A toy crane's hoist motor drives its winch through a round rubber belt. The small pulley on the motor is wanted. Distances run forward from the motor's front face.

- The shaft is 2 mm in diameter and ends at 8 mm. From 2 mm on it has a flat, 0.7 mm from the axis.
- A fixed plate fills the first 2 mm.
- The belt is 1 mm thick and runs at 5.5 mm. The driven pulley has a 7 mm radius at the belt's centre, 53 mm away.
- Reduction 2.5:1 at 3,000 rpm.
- In a jam the belt should slip at about 1 mN m, half the motor's stall torque.
- 3,000 are needed a year.

The reduction fixes the belt's centre line at a radius of 7 / 2.5 = 2.8 mm, so the groove's floor lies at 2.3 mm. That still leaves 1.3 mm of wall round the shaft.

The groove is a V with a smooth round bottom, 0.55 mm in radius, for a 1 mm belt. It has no teeth or ribs, because the belt must be able to slip. A 6.8 mm rim keeps the belt in, and its ends are chamfered 0.4 mm.

I mould the pulley in acetal, with two slides for the groove. The D-shaped bore, 1.96 mm, is a light press, and the flat drives. It is 5.5 mm deep and closed by a floor with a 1.2 mm vent. When the floor meets the shaft's end, the pulley stands 0.5 mm clear of the plate and the groove is at 5.5 mm, in line with the belt.

The part in OpenSCAD (millimetres):

```openscad
/* Motor pulley. z = 0 is its rear end, 2.5 mm in front of the motor's face, and z points forward.
BELT_OUT and MOTOR_PULLEY_OUT count from a plane BEAM / 2 = 5 mm behind that face. */

$fn = 96;
eps = 0.01;

LEAD_IN = 0.3;                  // chamfer at the mouth of each pressed bore
AXLE_D = 2;
BEAM = 10;
MOTOR_SHAFT_L = 8;
MOTOR_FLAT = 0.7;
MOTOR_PRESS = 0.04;             // a light press on the shaft; its flat carries the torque
VENT_D = 1.2;                   // the pulley stops on the shaft's end, with this hole in its floor
BELT_D = 1;
BELT_OUT = 10.5;
MOTOR_PULLEY_D = 6.8;
MOTOR_BELT_R = 2.8;
MOTOR_PULLEY_OUT = 7.5;
MOTOR_PULLEY_L = 6.3;
MOTOR_PULLEY_EDGE = 0.4;

function polar(r, degrees) = [r * cos(degrees), r * sin(degrees)];

// A round with one flat, which looks toward -y.
module d_section(diameter, flat) {
    difference() {
        circle(d = diameter);
        translate([-diameter / 2, -flat - diameter]) square(diameter);
    }
}

// The chamfer around a D-shaped bore's mouth at z = 0.
module d_mouth(diameter, flat, size) {
    r = diameter / 2;
    intersection() {
        translate([0, 0, -eps])
            cylinder(h = size + 2 * eps, r1 = r + size + eps, r2 = r - eps);
        rotate([90, 0, 90])
            linear_extrude(2 * diameter, center = true)
                polygon([
                    [-flat - size - eps, -eps],
                    [diameter, -eps],
                    [diameter, size + eps],
                    [-flat + eps, size + eps]
                ]);
    }
}

// A round-bottomed V groove, as (radius, height).
module groove_section(bottom_r, rim_r, z, round_r, flare = 20) {
    d = polar(round_r, 90 + flare);
    centre = bottom_r + round_r;
    out = rim_r + 0.5;
    wide = d[1] + (out - centre - d[0]) * tan(flare);
    steps = 48;
    polygon(concat(
        [for (i = [0:steps])
            [centre, z] + polar(round_r, 90 + flare + i * (180 - 2 * flare) / steps)],
        [[out, z - wide], [out, z + wide]]
    ));
}

module pulley_section() {
    r = MOTOR_PULLEY_D / 2;
    difference() {
        polygon([
            [0, 0],
            [r - MOTOR_PULLEY_EDGE, 0],
            [r, MOTOR_PULLEY_EDGE],
            [r, MOTOR_PULLEY_L - MOTOR_PULLEY_EDGE],
            [r - MOTOR_PULLEY_EDGE, MOTOR_PULLEY_L],
            [0, MOTOR_PULLEY_L]
        ]);
        groove_section(MOTOR_BELT_R - BELT_D / 2, r, BELT_OUT - MOTOR_PULLEY_OUT, BELT_D / 2 + 0.05);
    }
}

module motor_bore() {
    diameter = AXLE_D - MOTOR_PRESS;
    flat = MOTOR_FLAT - MOTOR_PRESS / 2;
    translate([0, 0, -eps])
        linear_extrude(BEAM / 2 + MOTOR_SHAFT_L - MOTOR_PULLEY_OUT + eps)
            d_section(diameter, flat);
    d_mouth(diameter, flat, LEAD_IN);
}

module pulley() {
    difference() {
        rotate_extrude() pulley_section();
        motor_bore();
        translate([0, 0, -eps]) cylinder(h = MOTOR_PULLEY_L + 2 * eps, d = VENT_D);
    }
}

pulley();
```
